- Horizontal boarding for the rear wall of a small raised animal house.
- Datum: the sill's top edge. The opening above it is 600 mm wide and 318 mm high.
- Sill, lintel and both posts have grooves 8.2 mm wide and 10 mm deep facing the opening.
- Four equal boards are stacked from the sill; a narrower one, cut to suit, closes the top.
- A dab of glue in the middle of each end holds every board to the posts.
- An animal may push outward with 50 N at mid-span.
- Rain on one side, damp bedding on the other; moisture moves between 11 and 20%.
- The wall must stay closed to light and draught.
- 20,000 a year.

Solid boards move across the grain, so I let each one move by itself. At 70 mm pitch, spruce swells about 70 x 9 x 0.27% = 1.7 mm over this moisture range. Each board therefore stops 2 mm short of the next, and a tongue 2.6 mm thick reaches 4 mm into its neighbour's groove to cover the gap. On the weather side the gap is widened to a 4 mm channel. The dabs of glue keep the boards spaced and leave their edges free to move. Loose boards could sink 2 mm at each of five joints, 10 mm in all, and the top one, only 8 mm deep in the lintel's groove, would drop out of it and let in light.

The 8 mm thickness fits the frame's grooves. Between groove and tongue the solid part is 60 mm wide, so a 50 N push gives 7,500 / 640 = 12 MPa, acceptable for spruce.

The length is 619 mm, which puts 9.5 mm of each end in a post and leaves 0.5 mm spare. At 20,000 a year a moulder runs the profile in long strips, and a crosscut finishes the board. It needs no holes.

CAD program (CadQuery, mm):

```python
"""Rear board. y runs up from its lower edge, which in the lowest board lies 8 mm below the sill's top edge; +z is the weather side."""

import cadquery as cq

BAR_W = 30
TENON_T, FIT = 8, 0.2  # glued stub tenons, as thick as the boards
DEEP = 10
HOUSE_W = 660
BOARD_PITCH, CHANNEL = 70, 4  # the channel shows on the weather side
TONGUE_T, TONGUE_L = 2.6, 6
SWELL, END_PLAY = 2, 0.5  # room at each edge of a board, and at the ends of boards and tenons


def board(frame_w, deep=DEEP, width=None):
    """Without a width it is a full board, with a tongue."""
    length, centered = frame_w - 2 * (BAR_W - deep + END_PLAY), (True, False, True)
    plank = cq.Workplane("XY").box(length, width or BOARD_PITCH - CHANNEL, TENON_T, centered=centered)
    if not width:
        tongue = cq.Workplane("XY").box(length, BOARD_PITCH + TONGUE_L - SWELL, TONGUE_T, centered=centered)
        back = (
            cq.Workplane("XY", origin=(0, 0, -TENON_T / 2))
            .box(length, BOARD_PITCH - SWELL, TENON_T / 2, centered=(True, False, False))
        )
        plank = plank.union(tongue).union(back)
    groove = cq.Workplane("XY").box(length, TONGUE_L, TONGUE_T + FIT, centered=centered)
    return plank.cut(groove)


frame_w = HOUSE_W
deep = DEEP

result = board(frame_w, deep)
```
